A solar module's output lead leaves its junction box over a saddle, and this part must hold the cable down there against a 70 N pull, outdoors from -40 to 85 °C. The cable is 5.7 mm thick over a 2.6 mm core. The saddle is of glass-filled polyamide, 12 mm long and 15 mm wide, with its flat top level with the cable's axis and a groove of about 3.1 mm radius. On each side, 5.3 mm from the axis, it has a slot 8.3 mm long, 1.7 mm wide and 2 mm deep. The joint is made once, in seconds, and never opened. One million are needed a year.

Since the joint never opens, I weld it by ultrasound and save the screws. That asks for the saddle's own plastic, so the clamp is moulded in PA6-GF30 V0.

It is an arch over the cable, 2 mm thick with a bore of 2.8 mm radius, between two flat wings that cover the 12 x 15 mm saddle. An even 2 mm wall suits moulding.

Two ribs, 1.2 mm wide, cross the crown and stand 0.7 mm into the bore. They leave about 5.2 mm above the groove for a 5.7 mm cable, so they press some 0.5 mm into the jacket, which is 1.55 mm thick; the core isn't reached.

Tongues of 8 x 1.4 x 2 mm drop into the slots with 0.15 mm of play all round. A pointed ridge, 0.3 mm high, runs along the end of each. It touches the slot's floor first, so the weld's heat starts there.

CAD program (build123d, mm):

```python
"""Cable clamp."""

from build123d import *

BOX_WALL = 2
DRAFT = 1
CABLE_BORE = 5.6
CLAMP_L, CLAMP_W, CLAMP_BITE, TONGUE, TONGUE_Y = 12, 15, 0.7, (8, 1.4, 2), 5.3
WELD_RIDGE = 0.3
BASE = (Align.CENTER, Align.CENTER, Align.MIN)

with BuildPart() as clamp:
    with BuildSketch():
        Rectangle(CLAMP_L, CLAMP_W)
    extrude(amount=CABLE_BORE, taper=DRAFT)
    with BuildSketch(Plane.YZ):
        Rectangle(CLAMP_W, 2 * BOX_WALL)
        Circle(CABLE_BORE / 2 + BOX_WALL)
        Circle(CABLE_BORE / 2, mode=Mode.SUBTRACT)
    extrude(amount=CLAMP_L, both=True, mode=Mode.INTERSECT)
    with Locations((0, 0, CABLE_BORE / 2 - CLAMP_BITE)), GridLocations(CLAMP_L / 2, 0, 2, 1):
        Box(1.2, CABLE_BORE, 1, align=BASE)  # ribs that bite into the jacket
    with GridLocations(0, 2 * TONGUE_Y, 1, 2):
        Box(*TONGUE, rotation=(180, 0, 0), align=BASE)  # weld tongues
    with BuildSketch(Plane.YZ), Locations((-TONGUE_Y, -TONGUE[2]), (TONGUE_Y, -TONGUE[2])):
        Polygon((-WELD_RIDGE, 0), (0, -WELD_RIDGE), (WELD_RIDGE, 0), align=None)  # drawn unmelted
    extrude(amount=TONGUE[0] / 2, both=True)

result = clamp.part
```
